- Joins a tractor's PTO stub to the universal joint of a drive shaft. Datum: the joint's centre, x toward the tractor.
- Stub on x: six splines, 34.9 mm outside, 28 mm root, teeth 8.7 mm wide, one tooth toward +z. A ring groove round the stub at x = 86 takes the lock pin.
- Two needle cups on the y axis, 27 mm in diameter, outer faces at y = ±37.3, inner ends at ±20.3. Each is held by a 1.2 mm circlip in a groove 28.4 × 1.3 mm.
- The cross is 66 mm from tip to tip and goes in before its cups.
- Lock pin parallel to y at x = 86, z = 22: 13.8 mm thick from y = 17 to −5, then an 8 mm shank. A 12.5 mm spring reaches from y = −8.5 to an 18 mm washer at −27.5. The pin is pressed 10 mm toward +y.
- Peak torque 725 N m, or 13.7 kN on each cup.
- Outdoors, muddy; 50,000 a year.

Torque, shock and volume point to a drop forging in C45, parted through both ears with 6° of draft, then machined and painted.

The ears are 41 mm wide, which leaves 7 mm of steel round each cup. The gap between them is 46 mm at the cups, less than the 66 mm cross, so the tips flare to 28° from the axis and the cross is swung in one journal first.

The spline is broached right through into that gap. Grooves 8.75 mm wide and 35 mm across slide over the stub, and a 38 mm mouth helps to find it. The hub is 50 mm across, so 7.5 mm remains outside the grooves.

The pin runs in a stepped cross bore. The step from 14 to 8.3 mm stops its shoulder at rest. A recess floor at y = −17.5 stops the washer after 10 mm. The boss round the pin has two forged pockets, one of them open over the spring.

The model, in FreeCAD:

```python
"""Tractor yoke."""

import math

import FreeCAD as App
import Part
from FreeCAD import Vector

SPLINES, SPLINE_D, SPLINE_BORE, SPLINE_W = 6, 35, 29.7, 8.75
MOUTH_D, MOUTH_DEEP = 38, 2.6
HUB_R, END_BEVEL = 25, 1
PIN_BACK, PIN_Z = 23, 22  # from the hub's end, and from its axis
PIN_BORE = 14
SHANK_BORE = 8.3
PIN_STEP, PIN_WALL, PIN_STROKE = 5, 8.5, 10  # shoulder and spring seat, from the middle
SEAT_D, THUMB_D = 13.5, 21
PIN_SPRING = dict(wire=1.2, outer=12.5, active_coils=3.6, free_length=24, fitted_length=19)
BUTTON_AT = PIN_WALL + PIN_SPRING["fitted_length"]
BUTTON_STOP = BUTTON_AT - PIN_STROKE
CUP_D, SPAN = 27, 74.6
EAR_BORE = CUP_D - 0.03
CUP_CLIP = dict(t=1.2, groove=28.4, lug=4.7, b=2.9, hole=2, gap=5.5)  # DIN 472 27 x 1.2
CUP_SLOT = 1.3
DRAFT = 6
EDGE_R = 2.5
EAR_R, EAR_GAP, EAR_LEAN, CROTCH, CROTCH_R = 20.5, 23, 4, 44, 14  # the ears back the cups over their needles
FLARE_AT, FLARE, FLARE_R = 4, 25, 8  # the ears' tips open out, so that the cross can be swung in
EAR_TIP = [(-26, 36), (-13, 43)]
TRACTOR_L, SPLINE_FROM = 109, 36
TRACTOR_BELL = [*EAR_TIP, (20, 43), (50, 38), (70, HUB_R)]
TRACTOR_SIDE = [(50, 23), (75, 30), (120, 30)]
BOSS_L = 37
BOSS = [(-32, 24), (-37, 11), (-24, 0), (24.8, 0), (21.5, 30)]  # seen from the hub's end
BOSS_CROWN = (-8, 35.5)
POCKET_L, SPRING_POCKET, BARREL_POCKET, BARREL_FLOOR, BARREL_R = 21.5, -9, (-3.5, 15.5), 27, 10
YOKE_L = 110
FAR = 160  # beyond any forging

ORIGIN = Vector(0, 0, 0)
X_AXIS, Y_AXIS, Z_AXIS = Vector(1, 0, 0), Vector(0, 1, 0), Vector(0, 0, 1)


def tan(degrees):
    return math.tan(math.radians(degrees))


def turned(outline):
    """A body of revolution from (x, radius) corners."""
    points = [Vector(x, 0, radius) for x, radius in outline]
    return Part.Face(Part.makePolygon([*points, points[0]])).revolve(ORIGIN, X_AXIS, 360)


def rounded(corners, z=0):
    """The edges of a closed outline with (x, y, radius) corners."""
    count = len(corners)
    points = [Vector(x, y, z) for x, y, radius in corners]
    bends = []
    for k, point in enumerate(points):
        radius = corners[k][2]
        back = (points[k - 1] - point).normalize()
        ahead = (points[(k + 1) % count] - point).normalize()
        half = back.getAngle(ahead) / 2
        reach = radius / math.tan(half)
        middle = point + (back + ahead).normalize() * (radius / math.sin(half) - radius)
        bends.append((point + back * reach, middle, point + ahead * reach))

    edges = []
    for k, (start, middle, stop) in enumerate(bends):
        if corners[k][2]:
            edges.append(Part.Arc(start, middle, stop).toShape())
        edges.append(Part.LineSegment(stop, bends[(k + 1) % count][0]).toShape())
    return edges


def flared(corners, z, height):
    """A prism on anticlockwise (x, y, radius) corners, whose walls lean out by the draft."""
    grow = abs(height) * tan(DRAFT)
    wide = []
    for k, (x, y, radius) in enumerate(corners):
        before, after = corners[k - 1], corners[(k + 1) % len(corners)]
        a = Vector(x - before[0], y - before[1], 0).normalize()
        b = Vector(after[0] - x, after[1] - y, 0).normalize()
        move = grow / (1 + a.dot(b))
        if radius:
            radius += grow if a.cross(b).z > 0 else -grow
        wide.append((x + (a.y + b.y) * move, y - (a.x + b.x) * move, radius))
    return Part.makeLoft([Part.Wire(rounded(corners, z)), Part.Wire(rounded(wide, z + height))], True, True)


def creases(body):
    """The edges at which two faces meet at a sharp angle."""

    def sharp(edge):
        faces = body.ancestorsOfType(edge, Part.Face)
        if len(faces) != 2:
            return False
        middle = edge.valueAt(edge.getParameterByLength(edge.Length / 2))
        n = [face.normalAt(*face.Surface.parameter(middle)) for face in faces]
        return math.degrees(n[0].getAngle(n[1])) > 20

    return [edge for edge in body.Edges if sharp(edge)]


def spline_outline():
    """Corners of the six grooves, with one groove on top."""
    half = SPLINE_W / 2
    tooth = [(half, 12), *[(y, math.sqrt(SPLINE_D**2 / 4 - y * y)) for y in (half, half / 2, 0, -half / 2, -half)], (-half, 12)]
    turns = [2 * math.pi * k / SPLINES for k in range(SPLINES)]
    return [(x * math.cos(a) - y * math.sin(a), x * math.sin(a) + y * math.cos(a)) for a in turns for x, y in tooth]


def spline_bore(start, end):
    bore = turned([(start, 0), (start, SPLINE_BORE / 2), (end - MOUTH_DEEP, SPLINE_BORE / 2), (end, MOUTH_D / 2), (end, 0)])
    bore = bore.rotated(ORIGIN, X_AXIS, 4)  # the seam lies in a groove
    points = [Vector(start, y, z) for y, z in spline_outline()]
    grooves = Part.Face(Part.makePolygon([*points, points[0]])).extrude(Vector(end - start, 0, 0))
    return bore.fuse(grooves)


def faced_end(end):
    """What is turned off the end of a splined hub."""
    return turned([(end - END_BEVEL - 1, HUB_R + 1), (end, HUB_R - END_BEVEL), (end, 0), (FAR, 0), (FAR, HUB_R + 1)])


def pin_place(hub_end, side):
    """The push pin's x axis points to its nut, on the given side."""
    return App.Placement(Vector(hub_end - PIN_BACK, 0, PIN_Z), App.Rotation(Z_AXIS, 90 * side))


def pin_bore():
    steps = [(PIN_BORE, -40, PIN_STEP), (SHANK_BORE, PIN_STEP, PIN_WALL), (SEAT_D, PIN_WALL, BUTTON_STOP), (THUMB_D, BUTTON_STOP, 45)]
    return turned([(-40, 0), *[(x, d / 2) for d, *ends in steps for x in ends], (45, 0)])


def ear_bores():
    groove = SPAN / 2 + CUP_CLIP["t"] - CUP_SLOT / 2
    bores = Part.makeCylinder(EAR_BORE / 2, FAR, Vector(0, -FAR / 2, 0), Y_AXIS)
    for y in (-groove, groove):
        slot = Part.makeCylinder(CUP_CLIP["groove"] / 2, CUP_SLOT, Vector(0, y - CUP_SLOT / 2, 0), Y_AXIS)
        bores = bores.fuse(slot)
    return bores


def fork(bell, side, crotch):
    """Two forged ears on a round body: its outline, its upper edge seen along the ears, and the depth of the gap."""
    tip, end = bell[0][0], bell[-1][0]
    half = rounded([(tip, 0, 0), (*bell[0], 0), *[(x, y, 20) for x, y in bell[1:-1]], (*bell[-1], 0), (end, 0, 0)])
    # the seam of the wide part lies on top, where the ears' sides take it away
    wide, neck = half[:-4], half[-4:-1]
    waist = neck[0].Vertexes[0].Point
    foot = Vector(waist.x, 0, 0)
    wide = Part.Wire(wide + Part.makePolygon([waist, foot, Vector(tip, 0, 0)]).Edges)
    neck = Part.Wire(neck + Part.makePolygon([Vector(end, 0, 0), foot, waist]).Edges)
    wide = Part.Face(wide).revolve(ORIGIN, X_AXIS, 360).rotated(ORIGIN, X_AXIS, 90)
    neck = Part.Face(neck).revolve(ORIGIN, X_AXIS, 360)
    body = wide.fuse(neck)

    upper = [Vector(x, -60, z) for x, z in [(side[-1][0], 0), *side[::-1], (-1, EAR_R)]]
    start, stop = upper[-1], Vector(-EAR_R, -60, 0)
    along = (start - upper[-2]).normalize()
    chord = stop - start
    length = chord.Length
    bend = along.getAngle(chord)
    chord.normalize()
    bulge = (along - chord * along.dot(chord)).normalize()
    middle = (start + stop) * 0.5 + bulge * (length / 2 * math.tan(bend / 2))
    edges = Part.makePolygon(upper).Edges + [Part.Arc(start, middle, stop).toShape()]
    mirrored = [edge.mirror(ORIGIN, Z_AXIS).Edges[0] for edge in edges[::-1]]
    profile = Part.Face(Part.Wire(edges + mirrored)).extrude(Vector(0, 120, 0))
    bends = [
        edge
        for edge in profile.Edges
        if abs(edge.CenterOfMass.y) < 1 and side[0][0] - 1 < edge.CenterOfMass.x < side[-2][0] + 1
    ]
    profile = profile.makeFillet(25, bends)

    face = [
        (x, EAR_GAP - x * tan(EAR_LEAN) + flare, radius)
        for x, flare, radius in ((-30, (30 - FLARE_AT) * tan(FLARE), 0), (-FLARE_AT, 0, FLARE_R), (crotch, 0, CROTCH_R))
    ]
    corners = [*[(x, -y, radius) for x, y, radius in face], *face[::-1]]
    gap = flared(corners, 0, 45).fuse(flared(corners, 0, -45))

    body = body.common(profile).cut(gap)
    return body.makeFillet(EDGE_R, [edge for edge in creases(body) if edge.CenterOfMass.x < YOKE_L])


def drafted(start, end):
    """What lies between two walls across x that lean in from the parting at z = 0."""
    lean = 50 * tan(DRAFT)
    outline = [(start, 0), (start + lean, 50), (end - lean, 50), (end, 0), (end - lean, -50), (start + lean, -50), (start, 0)]
    return Part.Face(Part.makePolygon([Vector(x, -60, z) for x, z in outline])).extrude(Vector(0, 120, 0))


def tractor_yoke_forging():
    middle = TRACTOR_L - PIN_BACK
    points = [Vector(middle - BOSS_L, y, z) for y, z in BOSS]
    crown = Part.Arc(points[-1], Vector(middle - BOSS_L, *BOSS_CROWN), points[0]).toShape()
    boss = Part.Face(Part.Wire(Part.makePolygon(points).Edges + [crown])).extrude(Vector(2 * BOSS_L, 0, 0))
    boss = boss.common(drafted(middle - BOSS_L / 2, middle + BOSS_L / 2))
    boss = boss.makeFillet(1.5, [edge for edge in creases(boss) if edge.CenterOfMass.z > 1])

    pockets = []
    for left, right, floor in ((-50, SPRING_POCKET, PIN_Z), (*BARREL_POCKET, BARREL_FLOOR)):
        near, far = middle - POCKET_L / 2, middle + POCKET_L / 2
        pocket = flared([(near, left, 3), (far, left, 3), (far, right, 3), (near, right, 3)], floor, 15)
        pockets.append(pocket.makeFillet(2, [edge for edge in pocket.Edges if edge.CenterOfMass.z < floor + 0.01]))
    barrel = Part.makeCylinder(BARREL_R, 30, Vector(middle, SPRING_POCKET + 2, PIN_Z), Y_AXIS)
    pockets = pockets[0].fuse(pockets[1]).cut(barrel)

    return fork([*TRACTOR_BELL, (TRACTOR_L + 8, HUB_R)], TRACTOR_SIDE, CROTCH).fuse(boss).cut(pockets)


pin = pin_bore()
pin.Placement = pin_place(TRACTOR_L, -1)

result = (
    tractor_yoke_forging()
    .cut(faced_end(TRACTOR_L))
    .cut(spline_bore(SPLINE_FROM, TRACTOR_L))
    .cut(ear_bores())
    .cut(pin)
)
Part.show(result)
```
